- A robot's column turns on a hollow gear unit. This part stands still in the middle, leads the cables up, and keeps them off the gears and the oil off the cables.
- Datum: the gear unit's lower face, heights upward.
- Below the datum the base has a recess 116 mm across and 6 mm deep, then a 102 mm bore. The gear unit is screwed down on the datum face. Its O-ring groove there, 108.3 to 113.7 mm across, must be closed by this part.
- Above, a gear with a 103 mm bore turns round it at up to 1,100 rpm. A lip seal for a 100 mm shaft turns with the column, at up to 21 rpm, and touches it at 204 to 206 mm.
- Over the seal the column's bore is 108 mm.
- Cables: a bundle about 32 mm thick that twists by 370°. Guide it from at least 95 mm below the datum.
- 400 a year.

Two things fix the outside: the seal wants a round 100 mm surface, and the gear leaves 1.5 mm all round it. I turn the part from thick-walled S355 tube, which gives the seal's track and the collar in one piece.

A collar 6 mm thick and 115.96 mm across fills the base's recess. The gear unit clamps it there, so no screws are needed, and its flat top closes the whole O-ring groove. Oil is then stopped below by the O-ring and above by the lip.

The bore is 90 mm. The 5 mm wall stays stiff under the seal, and the 32 mm bundle has room to twist. The tube runs from 104 mm below the datum to 222 mm above, 16 mm past the lip. Its top has an 8 mm lead for the seal, and both ends of the bore are chamfered for the cables.

The seal sets the size of that lead. The column brings the seal down over it lip first, and a 100 mm shaft then wants an end no more than 94.5 mm across. A slim 3 mm lead to 98 mm would leave the end 3.5 mm too wide, and its edge could cut the lip or fold it back. So the lead narrows to 94.5 mm at the top. It begins 8 mm above the lip, and leaves a 1.25 mm flat round the bore's chamfer.

The model, in CadQuery:

```python
"""A1 cable tube."""

import cadquery as cq

HOLLOW = 100, 90  # a hollow axis: its tube, and its bore
TUBE_COLLAR = 6, 16  # height, and how much wider than its tube
FIT = 0.04  # off a spigot's diameter
A1_TUBE = (-104, 222)
A1_LEAD = 8, 2.75  # length, and depth on the radius: the seal comes down over the top lip first, and wants it 94.5 across


def tube_outline(tube, z0, z1, lead):
    r, collar = tube / 2, (tube + TUBE_COLLAR[1] - FIT) / 2
    return [
        (r - 1, z0),
        (r, z0 + 1),
        (r, -TUBE_COLLAR[0]),
        (collar - 0.5, -TUBE_COLLAR[0]),
        (collar, 0.5 - TUBE_COLLAR[0]),
        (collar, 0),
        (r, 0),
        (r, z1 - lead[0]),
        (r - lead[1], z1),
    ]


def cable_tube(hollow, z0, z1, lead):
    """Keeps the cables off the gears and the oil in; its collar is clamped under the carrier."""
    tube, bore = hollow
    r = bore / 2
    return (
        cq.Workplane("XZ")
        .polyline([*tube_outline(tube, z0, z1, lead), (r + 1, z1), (r, z1 - 1), (r, z0 + 1), (r + 1, z0)])
        .close()
        .revolve(360, (0, 0, 0), (0, 1, 0))
    )


result = cable_tube(HOLLOW, *A1_TUBE, A1_LEAD)
```
